When a ball carriage leaves its rail, the loaded row would drop out of its groove. This part holds one row in, and must not touch the balls or the rail in service. Measure across from the rail's centre, along from the carriage's middle; everything lies in the plane of the balls.

- Balls: 2.381 mm, centres 12.2 mm across.
- Carriage groove: its edges are 12.25 mm across, 1.2 mm above and below the plane.
- Rail slot: 0.85 mm high, floor 9.9 mm across.
- End caps: start 15.65 mm along, each way. A groove 0.65 mm wide runs round each cap at 4.55 mm radius, centred 15.65 mm along and 14.6 mm across. A cap tip supports the part at 10.75 mm across.
- Cover plates lie 20.85 mm along.
- It goes on by hand after the caps, without fasteners, and comes off for service.
- Humid air; 200,000 a year.

Spring wire can be both the fence and its own clip. I use 0.6 mm stainless 301, bent in one plane on an automatic bender.

The straight runs 10.45 mm from the rail's centre, against the cap tips. That leaves 0.125 mm above and below it in the slot, 0.25 mm behind it and 0.26 mm to the balls. From wire to groove edge the way out is √(1.8² + 1.2²) − 0.3 = 1.86 mm, which a 2.381 mm ball can't pass.

At each end a knee leads into a hook of 4.85 mm centre-line radius that follows the cap's groove. The hook continues 30° past the cap's crown, so it snaps on and stays. Its outside reaches 5.15 mm beyond the body, 0.05 mm short of the cover plate. The knee's 1.2 mm radius gives an inside bend of 0.9 mm, or 1.5 wire diameters.

CAD program (CadQuery, mm):

```python
"""Retaining wire. Keeps the loaded row in the body's raceway when the carriage is off the rail"""

from math import acos, cos, degrees, radians, sin
import cadquery as cq

BALL_Y = 12.2
TURN_R = 2.4
TURN_Y = BALL_Y + TURN_R
WIRE_D, WIRE_Y = 0.6, 10.45  # leaves a way out of 1.86 to the body's edge, 0.52 less than a ball
HOOK_R, KNEE_R, HOOK_WRAP = 4.85, 1.2, 30  # the hook snaps past the crown of its seat
KNEE_ANGLE = degrees(acos((TURN_Y - WIRE_Y - KNEE_R) / (HOOK_R - KNEE_R)))
HOOK_ANGLE = 90 - KNEE_ANGLE + HOOK_WRAP
BODY_L = 31.3


def arc_point(x, y, radius, angle):
    """Point at an angle on the circle about (x, y)."""
    return (x + radius * cos(radians(angle)), y + radius * sin(radians(angle)))


def wire_points():
    """Right half of the centre line: start, middle and end of the knee, middle and end of the hook."""
    knee_x = BODY_L / 2 + (HOOK_R - KNEE_R) * sin(radians(KNEE_ANGLE))
    return [
        (knee_x, WIRE_Y),
        arc_point(knee_x, WIRE_Y + KNEE_R, KNEE_R, KNEE_ANGLE / 2 - 90),
        arc_point(BODY_L / 2, TURN_Y, HOOK_R, KNEE_ANGLE - 90),
        arc_point(BODY_L / 2, TURN_Y, HOOK_R, HOOK_WRAP - HOOK_ANGLE / 2),
        arc_point(BODY_L / 2, TURN_Y, HOOK_R, HOOK_WRAP),
    ]


def wire_path():
    """Centre line of the wire: a straight, and at each end a knee and a hook round the ball turn."""
    right = wire_points()
    left = [(-x, y) for x, y in right]
    return (
        cq.Workplane("XY")
        .moveTo(*left[4])
        .threePointArc(left[3], left[2])
        .threePointArc(left[1], left[0])
        .lineTo(*right[0])
        .threePointArc(right[1], right[2])
        .threePointArc(right[3], right[4])
    )


path = wire_path()
end_x, end_y = wire_points()[-1]
end_plane = cq.Plane(
    origin=(-end_x, end_y, 0),
    xDir=(0, 0, 1),
    normal=(-sin(radians(HOOK_WRAP)), -cos(radians(HOOK_WRAP)), 0),
)
wire = cq.Workplane(end_plane).circle(WIRE_D / 2).sweep(path)

result = wire
```
